A deck section of a bait boat, with the after half of an open bait well that empties through two doors below. Datum: x centreline, y from bow, z from keels; mm.

- Glued to its neighbours at y 208 and 314; top z 165, sides sloping 30°.
- Hull flange z 123; M3 at x ±131, y 284.
- Well seal z 83.3, round an opening 114 wide that ends at y 278. M3 from below at (±65, 249.5) and (±32, 286).
- Hinge rods, 2 diameter, along y at x ±50.5, z 86.
- Release-pin guides, 7 x 10, along y at x ±10, z 100. Their bracket's face is at y 288, with M3 at x ±26.
- Door catches fill x ±15.4, y 273 to 277.6, up to z 108, and roll together as the doors fall. Bait mustn't jam them.
- Handle: 25 N on M4 at x ±9, y 295.
- Side lids: openings 53 x 118 centred on x ±100, y 208; M4 at y 284.
- Fresh water; 60 yearly.

The catches decide the inside of the well. As they roll together they would nip bait, so a hood on the after wall covers them with 1.5 mm of clearance. Its roof slopes at 45°, so that bait slides off.

The hood's back and an outer pad make 10 mm of solid plastic from y 278 to 288. That carries the pin guides over their full length and gives the bracket a flat face.

The well is 120 mm wide with 1.6 mm walls. It narrows to the 114 mm opening at a foot, which presses on the seal. Lugs beside the foot take the screws from below.

A rim 3 mm high round each side opening keeps water on the deck from running in. Bosses under the skin hold the M4 inserts for handle and lids. Two tongues at y 298 lead the deck into the hull.

It is printed in ABS, standing on its after rim, and sealed with epoxy.

The model, in CadQuery:

```python
"""After deck."""

import math
import cadquery as cq

SIDES = (1, -1)  # port, starboard
BEAM, WALL = 262, 2
SKIN = 1.6  # of hull, deck and well
FLANGE, FLANGE_T, FLANGE_R, JOINT_Z = 4, 2, 0.5, 123
WELL_Y = 208  # the middle of well, hatches and handle
SEAMS_Y = (WELL_Y, 314)
LEDGE = 9.5
GASKET_SET = 1.3
LOCATOR_Y, LOCATOR_L, LOCATOR_T, LOCATOR_H, LOCATOR_PLAY = 298, 12, 2.5, 5, 0.3  # tongues that lead the deck into the hull
SIDE_SCREW_Y = 284
POCKET_FOOT_D = 7
POCKET_D = 10
FLANGE_SLOT_W, FLANGE_SLOT_L = 3.6, 4.2  # ISO 273 coarse, and longer across the beam to take up the prints' shrinkage
FLANGE_SCREWS = [(s * BEAM / 2, SIDE_SCREW_Y) for s in SIDES]
ROOF_Z = 80
RIM_W, RIM_T = 5, 2  # gluing rims in hull and deck
DOWELS = [(124, 127.5), (64, 153)]  # x, z
DOWEL_D, DOWEL_L, DOWEL_BOSS_D = 2, 10, 7.5
GLUE_GAP, LEAD_IN = 0.1, 0.3
SKIRT_Z, DECK_Z = 130.5, 165
SIDE_SLOPE = 30
DECK_R = 1.5
WELL_W, WELL_L, WELL_MOUTH_R = 120, 146, 5
WELL_FOOT, WELL_FOOT_H = 3, 6
LAND_Z = ROOF_Z + WALL  # round the well the tunnel roof is thicker, and carries the gasket
WELL_Z = LAND_Z + GASKET_SET
DROP_W, DROP_L = WELL_W - 2 * WELL_FOOT, WELL_L - 2 * WELL_FOOT
COAMING, COAMING_H = 8.5, 8
WELL_SCREWS = [(s * x, WELL_Y + y) for x, y in ((65, 41.5), (32, 78)) for s in SIDES]
WELL_LUG_D = 11
WELL_LUG_H = 8
HATCH_X = 100
HATCH_RIM_W, HATCH_RIM_L, HATCH_RIM, HATCH_RIM_H, HATCH_RIM_R = 59, 124, 3, 3, 4.5
KNOB_Y = 76
KNOB_INSERT_L = 8
HANDLE_SCREWS = [(s * 9, WELL_Y + 87) for s in SIDES]
HANDLE_INSERT_L = 6
HINGE_X, HINGE_Z, ROD_D, ROD_L, ROD_SEAT = 50.5, 86, 2, 156, 3  # the rod stands out aft, for pliers
ROD_Y = WELL_Y - DROP_L / 2 - ROD_SEAT
DOOR_GAP = 0.4
DOOR_RIB_H = 10
PIN_X = 10
PIN_Z = 100
CATCH_W = PIN_X + 5
CATCH_T = 4.5
CATCH_Z = PIN_Z + 8
HOOD_PLAY, HOOD_SLOPE, HOOD_R = 1.5, 45, 1.5  # the hood keeps this play round the catches, and over the doors' ribs
GUIDE_Y, GUIDE_D, GUIDE_L, GUIDE_FLANGE_D, GUIDE_FLANGE_T = WELL_Y + DROP_L / 2, 7, 10, 9, 1.5
LATCH_Y = GUIDE_Y + GUIDE_L
LATCH_W = 61
LATCH_H = 14
LATCH_SCREW_X = 26
EYE_Y = 272
DECK_EYE = (69, 137, 12)
INSERT_L = 4


def sin(angle):
    return math.sin(math.radians(angle))


def cos(angle):
    return math.cos(math.radians(angle))


def tan(angle):
    return math.tan(math.radians(angle))


def astern(y, x=0, z=0):
    """The cross-section at y, facing aft: sketch x to starboard, sketch y up."""
    return cq.Plane(origin=(x, y, z), xDir=(-1, 0, 0), normal=(0, 1, 0))


def slope(side):
    """The deck's sloping side under the middle of its hatch."""
    origin = (side * HATCH_X, WELL_Y, SKIRT_Z + (BEAM / 2 - HATCH_X) * tan(SIDE_SLOPE))
    return cq.Plane(origin=origin, xDir=(cos(SIDE_SLOPE), 0, -side * sin(SIDE_SLOPE)), normal=(side * sin(SIDE_SLOPE), 0, cos(SIDE_SLOPE)))


def both_sides(half):
    return [*half, *[(-x, y) for x, y in reversed(half)]]


def rounded(width, length, radius):
    return cq.Sketch().rect(width, length).vertices().fillet(radius)


def turned(profile):
    """A round piece about z from its half section, as (diameter, z)."""
    return cq.Workplane("XZ").polyline([(d / 2, z) for d, z in profile]).close().revolve(360, (0, 0, 0), (0, 1, 0)).val()


def deck_form(inset, reach):
    """The deck as one solid, reaching equally far ahead and aft of the well's middle; with an inset, the room under it."""
    top, eave, edge = DECK_Z - inset, SKIRT_Z - inset / cos(SIDE_SLOPE), BEAM / 2 - inset
    half = [(edge, JOINT_Z - inset), (edge, eave + inset * tan(SIDE_SLOPE)), (BEAM / 2 - (top - eave) / tan(SIDE_SLOPE), top)]
    return cq.Workplane("XZ", origin=(0, WELL_Y, 0)).polyline(both_sides(half)).close().extrude(reach, both=True)


def insert_holes(seats, size=3, length=INSERT_L, spare=1.2):
    """Blind holes for heat-set inserts, sunk along -z of each seat."""
    bore, depth = size + 1, length + spare
    hole = turned([(0, 0), (bore + 2 * LEAD_IN, 0), (bore, -LEAD_IN), (bore, -depth), (0, -depth)])
    return seats.eachpoint(lambda loc: hole.moved(loc), True)


def dowel_holes(seats):
    """Holes across a seam, with a lead-in on both faces."""
    radius, end = (DOWEL_D + GLUE_GAP) / 2, (DOWEL_L + 1) / 2
    half = [(0, end), (2 * radius, end), (2 * radius, LEAD_IN)]
    hole = turned([*half, (2 * (radius + LEAD_IN), 0), *[(d, -z) for d, z in reversed(half)]])
    return seats.eachpoint(lambda loc: hole.moved(loc), True)


def catch_hood():
    """The catches roll toward each other as the doors fall. This hood on the well's after wall keeps the bait out of their nip,
    and sheds it off its roof; its back carries the pin guides"""
    half, skirt, back = DOOR_GAP + CATCH_W + HOOD_PLAY, ROOF_Z + DOOR_RIB_H + HOOD_PLAY, WELL_Y + WELL_L / 2 + SKIN / 2
    fore, eave = GUIDE_Y - DOOR_GAP - CATCH_T - HOOD_PLAY, CATCH_Z + HOOD_PLAY

    def lean_to(fore, eave, back, half):
        points = [(fore, skirt), (back, skirt), (back, eave + (back - fore) * tan(HOOD_SLOPE)), (fore, eave)]
        return cq.Workplane("YZ").polyline(points).close().extrude(half, both=True)

    # the back runs on down into the well's foot
    foot = cq.Workplane("XY", origin=(0, GUIDE_Y, skirt - WELL_FOOT)).box(2 * (half + SKIN), WELL_FOOT, WELL_FOOT, centered=(True, False, False))
    return (
        lean_to(fore - SKIN, eave + SKIN * tan(45 - HOOD_SLOPE / 2), back, half + SKIN)
        .edges()
        .filter(lambda e: e.Center().y < GUIDE_Y and e.Center().z > skirt + 1)
        .fillet(HOOD_R)
        .cut(lean_to(fore, eave, GUIDE_Y, half))
        .union(foot)
    )


well_end = WELL_Y + WELL_L / 2
reach = SEAMS_Y[1] - WELL_Y

# What stands into the room, beginning with the dowels' blocks, that run up and out into the skin
fittings = (
    cq.Workplane("XY")
    .pushPoints([(s * (x + WALL / 2), y, z + DOWEL_BOSS_D / 2) for y in SEAMS_Y for x, z in DOWELS for s in SIDES])
    .box(DOWEL_BOSS_D + WALL, DOWEL_L + 2 * WALL, 2 * DOWEL_BOSS_D)
)
fittings = fittings.union(
    cq.Workplane("XY", origin=(0, WELL_Y, DECK_Z - COAMING_H)).box(WELL_W + 2 * COAMING, WELL_L + 2 * COAMING, COAMING_H, centered=(True, True, False))
)
fittings = fittings.union(
    cq.Workplane("XY", origin=(0, 0, JOINT_Z - WALL)).pushPoints(FLANGE_SCREWS).circle(POCKET_D / 2 + WALL).extrude(DECK_Z - JOINT_Z)
)
fittings = fittings.union(
    cq.Workplane("XY", origin=(0, 0, DECK_Z)).pushPoints(HANDLE_SCREWS).circle(6.5).extrude(-(HANDLE_INSERT_L + 3.5))
)
for side in SIDES:
    fittings = fittings.union(cq.Workplane(slope(side)).center(0, KNOB_Y).circle(5).extrude(-(KNOB_INSERT_L + 3)))

# Skin, with a gluing rim at the seam
room = deck_form(SKIN, reach - RIM_T).union(deck_form(RIM_W, reach)).cut(fittings)
body = (
    deck_form(0, reach)
    .edges("|Y")
    .filter(lambda e: e.Center().z > SKIRT_Z - 1)
    .fillet(DECK_R)
    .cut(room)
)

# Screw pockets
pocket = turned([(0, 0), (POCKET_FOOT_D, 0), (POCKET_FOOT_D, FLANGE_T), (POCKET_D, SKIRT_Z - JOINT_Z + 1), (POCKET_D, DECK_Z), (0, DECK_Z)])
body = body.cut(
    cq.Workplane("XY", origin=(0, 0, JOINT_Z)).pushPoints(FLANGE_SCREWS).eachpoint(lambda loc: pocket.moved(loc), True)
)

# Flange of the deck joint; its upper edge is rounded
flange = (
    cq.Workplane("XY", origin=(BEAM / 2 - LEDGE, WELL_Y, JOINT_Z))
    .box(LEDGE + FLANGE, 2 * reach, FLANGE_T, centered=(False, True, False))
    .edges(">X and >Z")
    .fillet(FLANGE_R)
)
# locating tongues, with a lead-in
tongue = [(1, FLANGE_T), (1, 0), (0, 0), (0, 2 - LOCATOR_H), (-1, -LOCATOR_H), (-LOCATOR_T, -LOCATOR_H), (-LOCATOR_T, FLANGE_T)]
flange = flange.union(
    cq.Workplane("XZ", origin=(BEAM / 2 - LEDGE - LOCATOR_PLAY, LOCATOR_Y, JOINT_Z)).polyline(tongue).close().extrude(LOCATOR_L / 2, both=True)
)
body = body.union(flange).union(flange.mirror("YZ"))
body = body.cut(
    cq.Workplane("XY", origin=(0, 0, JOINT_Z)).pushPoints(FLANGE_SCREWS).slot2D(FLANGE_SLOT_L, FLANGE_SLOT_W).extrude(2 * FLANGE_T, both=True)
)

# Well: walls, a foot that seals on the tunnel roof, and lugs for the screws from below
body = body.union(
    cq.Workplane("XY", origin=(0, WELL_Y, WELL_Z)).placeSketch(rounded(WELL_W + 2 * SKIN, WELL_L + 2 * SKIN, SKIN + 1)).extrude(DECK_Z - WELL_Z - 1)
)
body = body.union(
    cq.Workplane("XY", origin=(0, 0, WELL_Z)).pushPoints(WELL_SCREWS).circle(WELL_LUG_D / 2).extrude(WELL_LUG_H)
)

# Rings on both sides that lead the wires aft
eye_x, eye_z, eye_bore = DECK_EYE
for side in SIDES:
    body = body.union(
        cq.Workplane(astern(EYE_Y, side * eye_x, eye_z)).circle(eye_bore / 2 + WALL).circle(eye_bore / 2).extrude(RIM_T / 2, both=True)
    )

# pad for the latch
body = body.union(
    cq.Workplane("XY", origin=(0, well_end, PIN_Z)).box(LATCH_W, LATCH_Y - well_end, LATCH_H, centered=(True, False, True))
)

steps = [(WELL_Z, DROP_W, DROP_L), (WELL_Z + WELL_FOOT_H, DROP_W, DROP_L), (WELL_Z + 2 * WELL_FOOT_H, WELL_W, WELL_L), (DECK_Z + 1, WELL_W, WELL_L)]
body = body.cut(
    cq.Workplane("XY", origin=(0, WELL_Y, 0))
    .placeSketch(*[rounded(width, length, 1).moved(cq.Location(cq.Vector(0, 0, z))) for z, width, length in steps])
    .loft(ruled=True)
)
mouth = cq.selectors.BoxSelector(
    (-WELL_W / 2 - 1, WELL_Y - WELL_L / 2 - 1, DECK_Z - 1),
    (WELL_W / 2 + 1, WELL_Y + WELL_L / 2 + 1, DECK_Z + 1),
)
body = body.faces(">Z").edges(mouth).fillet(WELL_MOUTH_R)
body = body.union(catch_hood())

# Pin guides and hinge rods
body = (
    body.copyWorkplane(cq.Workplane(astern(LATCH_Y, 0, PIN_Z)))
    .pushPoints([(s * PIN_X, 0) for s in SIDES])
    .cboreHole(GUIDE_D + GLUE_GAP, GUIDE_FLANGE_D + 2 * GLUE_GAP, GUIDE_FLANGE_T, GUIDE_L + 1)
)
body = body.cut(
    cq.Workplane(astern(ROD_Y, 0, HINGE_Z)).pushPoints([(s * HINGE_X, 0) for s in SIDES]).circle((ROD_D + GLUE_GAP) / 2).extrude(ROD_L)
)

# Hatch rim and opening
for side in SIDES:
    body = body.union(
        cq.Workplane(slope(side))
        .workplane(offset=-1)
        .placeSketch(rounded(HATCH_RIM_W, HATCH_RIM_L, HATCH_RIM_R))
        .extrude(HATCH_RIM_H + 1)
    )
    body = body.cut(
        cq.Workplane(slope(side))
        .workplane(offset=HATCH_RIM_H)
        .placeSketch(rounded(HATCH_RIM_W - 2 * HATCH_RIM, HATCH_RIM_L - 2 * HATCH_RIM, HATCH_RIM_R - HATCH_RIM))
        .extrude(-(HATCH_RIM_H + 2 * WALL))
    )

# Dowels and inserts
for y in SEAMS_Y:
    body = body.cut(dowel_holes(cq.Workplane(astern(y)).pushPoints([(s * x, z) for x, z in DOWELS for s in SIDES])))
body = body.cut(insert_holes(cq.Workplane("YX", origin=(0, 0, WELL_Z)).pushPoints([(y, x) for x, y in WELL_SCREWS]), spare=2))
body = body.cut(insert_holes(cq.Workplane(astern(LATCH_Y, 0, PIN_Z)).pushPoints([(s * LATCH_SCREW_X, 0) for s in SIDES])))
body = body.cut(insert_holes(cq.Workplane("XY", origin=(0, 0, DECK_Z)).pushPoints(HANDLE_SCREWS), 4, HANDLE_INSERT_L))
for side in SIDES:
    body = body.cut(insert_holes(cq.Workplane(slope(side)).pushPoints([(0, KNOB_Y)]), 4, KNOB_INSERT_L))

# The section between its seams
fore, after = SEAMS_Y
result = body.intersect(
    cq.Workplane("XY", origin=(0, fore, 0)).box(2 * BEAM, after - fore, 3 * DECK_Z, centered=(True, False, True))
)
```
